Between a drone's hull and its cargo hook, this part lets the hook swing 30° each way about two horizontal axes at right angles, and stops it there. The upper fork has a 30.4 mm gap and a 16 mm pin, and its floor lies 17 mm above the pin. The hook's own fork has the same sizes, upside down and turned 90°. The lower pin hangs 36 mm under the upper one. The pull reaches 4.7 kN, in the open air. One goes into each aircraft, so 30 are made a year.

The two forks leave a 30 mm square bar with two crossed holes, which I mill from 7075. It has 0.2 mm of play on each side in either fork. Stress doesn't set the size: 4.7 kN on the 419 mm² beside a pin hole is 11 MPa.

The ends do the stopping. Each reaches 16 mm past its pin, 1 mm short of the fork's floor, and is bevelled on the two sides that swing toward it. The bevel starts at a corner 15 mm to the side of the pin and 11 mm beyond it. At 30° that corner is 15 × sin 30° + 11 × cos 30° = 17 mm from the pin along the fork, so it meets the floor there. No separate stops are needed.

The holes are 16.03 mm with a small lead-in at each mouth.

CAD program (CadQuery, mm):

```python
"""Cross link."""

import math
import cadquery as cq

LEAD_IN = 0.5
PIN_HOLE = 16.03
LINK_W = 30
LINK_SPAN = 36
LINK_END, LINK_FLAT, LINK_STOP, HOOK_SWING = 16, 8, 17, 30
BOTH = (1, -1)


def link_side(plane, end):
    """The bevels at that end meet the floor of its fork at the end of the swing."""
    corner = (LINK_STOP - LINK_W / 2 * math.sin(math.radians(HOOK_SWING))) / math.cos(math.radians(HOOK_SWING))
    right = [(LINK_W / 2, -LINK_SPAN - LINK_END), (LINK_W / 2, corner), (LINK_FLAT / 2, LINK_END)]
    side = [(s * end * x, end * (LINK_SPAN / 2 + z)) for s in BOTH for x, z in right[::s]]
    return cq.Workplane(plane).polyline(side).close().extrude(LINK_W / 2, both=True)


def pin(plane, z):
    return cq.Workplane(plane).center(0, z).circle(PIN_HOLE / 2).extrude(LINK_W, both=True)


link = (
    link_side("XZ", 1)
    .intersect(link_side("YZ", -1))
    .cut(pin("XZ", LINK_SPAN / 2))
    .cut(pin("YZ", -LINK_SPAN / 2))
    .edges("%CIRCLE")
    .chamfer(LEAD_IN)
)

result = link
```
